Lower half of a hand-held teaching pendant, 400 a year. It meets the upper shell at a flat parting, 19 mm above the pendant's back. There the outline is a T: a grip 77 wide from the plug end to 168, then a head 124 wide to 258, with 5 mm corners and 18 mm in the throats. Six 2.9 x 19 tapping screws, heads 5.5 across, go in from the back at ±26 (30 and 135 from the plug end) and ±51.5 (213). The first four also clamp a circuit board, 66 x 148, whose underside is at height 11. At the other two, posts of the upper shell come down to height 11. A D-sub socket looks out at the plug end, centred at height 18.85; its opening is 32.8 wide at the parting and 13.1 high, shared by both shells. It gets held all day and sometimes dropped.

A shell that is held and dropped wants a tough plastic with its bosses in one piece, so it is moulded in ABS with a 2.4 mm wall. The sides lean 1.5 degrees from the parting, and the back edge has a 1.5 mm chamfer for the hand.

Six bosses rise to height 11, where four of them carry the board. Each is hollow from the back: a well 6.2 mm wide hides the screw's head, and 2.2 mm of plastic is left under it. The boss wall is 1.7 mm, thinner than the shell, which limits sink marks.

The socket's opening is a notch in the rim, 6.7 mm deep. Its sides lean 5 degrees, so the two mould halves shut against each other there without rubbing, and no sliding core is needed.

CAD program (CadQuery, mm):

```python
"""Pendant bottom."""

import math
import cadquery as cq

BOARD_T = 1.6
PENDANT_L = 258
PENDANT_NECK = 168
PENDANT_GRIP = 77
PENDANT_HEAD = 124
PENDANT_R = 5
PENDANT_THROAT = 18
PENDANT_SPLIT, PENDANT_WALL, DRAFT, PENDANT_BOARD_Z = 19, 2.4, 1.5, 11
PENDANT_SCREWS, PENDANT_HEAD_SCREWS = [(x, y) for x in (-26, 26) for y in (30, 135)], [(-51.5, 213), (51.5, 213)]
NOTCH_HALF, NOTCH_H, SHUT_OFF = 16.4, 13.1, 5  # the D-sub's opening, widest at the parting; its sides lean as the mould's halves do where they shut on each other


def symmetric(half):
    return [*half, *((-p[0], *p[1:]) for p in reversed(half))]


LEAN, SHUT_LEAN = (math.tan(math.radians(angle)) for angle in (DRAFT, SHUT_OFF))
PORT_Z = PENDANT_BOARD_Z + BOARD_T + 6.25


def pendant_body(inset, low, high):
    """The T-shaped outline, drawn in by inset, between two heights on one side of the parting; it leans away from there by the draft."""
    def section(z):
        i = inset + LEAN * abs(z - PENDANT_SPLIT)
        grip, head, r = PENDANT_GRIP / 2 - i, PENDANT_HEAD / 2 - i, PENDANT_R - i
        corners = symmetric([(grip, i, r), (grip, PENDANT_NECK + i, PENDANT_THROAT + i), (head, PENDANT_NECK + i, r), (head, PENDANT_L - i, r)])
        face = cq.Face.makeFromWires(cq.Wire.makePolygon([cq.Vector(x, y, z) for x, y, _ in corners], close=True))
        for x, y, radius in corners:
            corner = min(face.Vertices(), key=lambda v: math.dist(v.toTuple(), (x, y, z)))
            face = face.fillet2D(radius, [corner])
        return face.outerWire()
    return cq.Workplane(obj=cq.Solid.makeLoft([section(z) for z in (low, high)], True))


def pendant_hollow(floor):
    """The room inside a shell, rounded where its wall meets its floor."""
    return pendant_body(PENDANT_WALL, floor, PENDANT_SPLIT).faces("<Z").edges().fillet(PENDANT_WALL / 2)


def pendant_notch(way):
    """A shell's half of the opening for the D-sub socket; way is 1 for the top shell and -1 for the bottom one."""
    end = PORT_Z + way * NOTCH_H / 2
    corners = symmetric([(NOTCH_HALF, PENDANT_SPLIT), (NOTCH_HALF - SHUT_LEAN * abs(end - PENDANT_SPLIT), end)])
    return cq.Workplane("XZ").polyline(corners).close().extrude(2 * PENDANT_WALL, both=True)


def at_points(body, points):
    """Copies of a body that stands on the z axis, one at each point."""
    return cq.Workplane("XY").pushPoints(points).eachpoint(lambda loc: body.val().moved(loc))


WELL_D = 6.2
WELL_TOP = PENDANT_BOARD_Z - 2.2
SHANK_D = 3.2
BOSS_BLEND = 0.6
PIN_DRAFT = math.radians(1)

# Screw bosses, one degree thicker toward the root, where each blends into the floor
boss_h = PENDANT_BOARD_Z - PENDANT_WALL
boss_tip = (WELL_D + 3.4) / 2
boss_root = boss_tip + boss_h * math.tan(PIN_DRAFT)
tangent = BOSS_BLEND / math.tan((math.pi / 2 + PIN_DRAFT) / 2)
boss = (
    cq.Workplane("XZ", origin=(0, 0, PENDANT_WALL))
    .moveTo(0, -0.2)
    .lineTo(boss_root + 2 * BOSS_BLEND, -0.2)
    .lineTo(boss_root + 2 * BOSS_BLEND, 0)
    .lineTo(boss_root + tangent, 0)
    .tangentArcPoint(
        (boss_root - tangent * math.sin(PIN_DRAFT), tangent * math.cos(PIN_DRAFT)),
        relative=False,
    )
    .lineTo(boss_tip, boss_h)
    .lineTo(0, boss_h)
    .close()
    .revolve(360, (0, 0, 0), (0, 1, 0))
)

# Drafted well for the screw head, with the shank's hole above it
bore = (
    cq.Workplane("XZ")
    .polyline([
        (0, 0),
        (WELL_D / 2 + WELL_TOP * math.tan(PIN_DRAFT), 0),
        (WELL_D / 2, WELL_TOP),
        (SHANK_D / 2, WELL_TOP),
        (SHANK_D / 2, PENDANT_BOARD_Z),
        (0, PENDANT_BOARD_Z),
    ])
    .close()
    .revolve(360, (0, 0, 0), (0, 1, 0))
)

screws = PENDANT_SCREWS + PENDANT_HEAD_SCREWS

result = (
    pendant_body(0, 0, PENDANT_SPLIT)
    .faces("<Z").edges().chamfer(1.5)
    .cut(pendant_hollow(PENDANT_WALL))
    .union(at_points(boss, screws))
    .cut(at_points(bore, screws))
    .cut(pendant_notch(-1))
)
```
